A two-core cable, 5 mm across, leaves an actuator's case through this part, which has to keep pulls and bends away from the soldered ends inside and keep dust out.

Take the case's outer face, where it meets the cover, as datum, with the cable's axis square to the opening's long side. The wall is 3 mm thick and curved, to about 30 mm radius across the opening's short side; along the long side it has 3° of draft and falls inward away from the cover. The opening is 11 x 8 mm, widens to 8.2 mm toward the cover and is open at that end, so the part is laid in sideways before the cover closes it. Inside there is 8 mm of free depth behind the wall; outside, keep within 10 mm.

The furniture moves the cable at every stroke, in dry rooms. Sixty thousand a year, one for each actuator.

Moulding it straight onto the cable bonds the two, provided that the TPE is a grade that adheres to the cable's jacket; a pull then goes into the case wall and not into the solder. TPE is soft enough to bend with the cable and to seal against the wall where it is squeezed.

The neck is 11.3 x 8.5 mm and is 3.7 mm long. The extra 0.7 mm over the wall is for its draft: over the 12.5 mm from the cover to the flange's far edge the face falls away by 12.5 x tan 3° = 0.66 mm. The curve adds up to 0.6 mm across the inner flange's 11 mm, and there the soft flange gives way.

To keep fine dust out, the neck is larger than the opening. One of 11 x 8 mm, like the opening's closed end, would not be squeezed, and at the open end it would leave a gap of about 0.1 mm on each side. The added 0.5 mm of width is squeezed by the opening's sides, and 0.3 mm of it is left at the open end, where the opening is 8.2 mm wide. The added 0.3 mm of length stands proud when the part is laid in, until the cover presses it down.

A flange stands on each side of the wall. The inner one is larger and thicker, 14 x 11 x 2.5 mm, because it takes the pull; the outer one, 14 x 9.6 x 2.2 mm, stops the cable being pushed in and covers the edge of the opening.

Outside, a sleeve 6.6 mm across runs out to 7.5 mm with two oval ribs 1.6 mm thick. Between the ribs it stays thin and can flex, which spreads the bend. The tool parts along the cable's axis, so the ribs come free whatever their width.

The model, in build123d:

```python
"""Strain relief. It is moulded onto the cable. Z points out of the housing, from its outer face."""

from build123d import *

WALL = 3
RELIEF_NECK = (11, 8)  # the closed end of the opening
RELIEF_SQUEEZE = (0.3, 0.5)  # the neck is larger by this, to keep dust out
RELIEF_LENGTH = 7.5
CABLE_D = 5
UP = (Align.CENTER, Align.CENTER, Align.MIN)
DOWN = (Align.CENTER, Align.CENTER, Align.MAX)

with BuildPart() as relief:
    Box(RELIEF_NECK[0] + RELIEF_SQUEEZE[0], RELIEF_NECK[1] + RELIEF_SQUEEZE[1], WALL + 0.7, align=DOWN)
    for z, thickness, rim in ((0, 2.2, 0.8), (-WALL - 0.7, -2.5, 1.5)):
        with BuildSketch(Plane.XY.offset(z)):
            RectangleRounded(RELIEF_NECK[0] + 3, RELIEF_NECK[1] + 2 * rim, 1.5)
        extrude(amount=thickness)
    Cylinder(CABLE_D / 2 + 0.8, RELIEF_LENGTH, align=UP)
    for top, width in ((RELIEF_LENGTH - 2.6, 9.6), (RELIEF_LENGTH, 8.6)):
        with BuildSketch(Plane.XY.offset(top)):
            Ellipse(width / 2, RELIEF_NECK[1] / 2)
        extrude(amount=-1.6)
    Cylinder(CABLE_D / 2, 20, mode=Mode.SUBTRACT)

result = relief.part
```
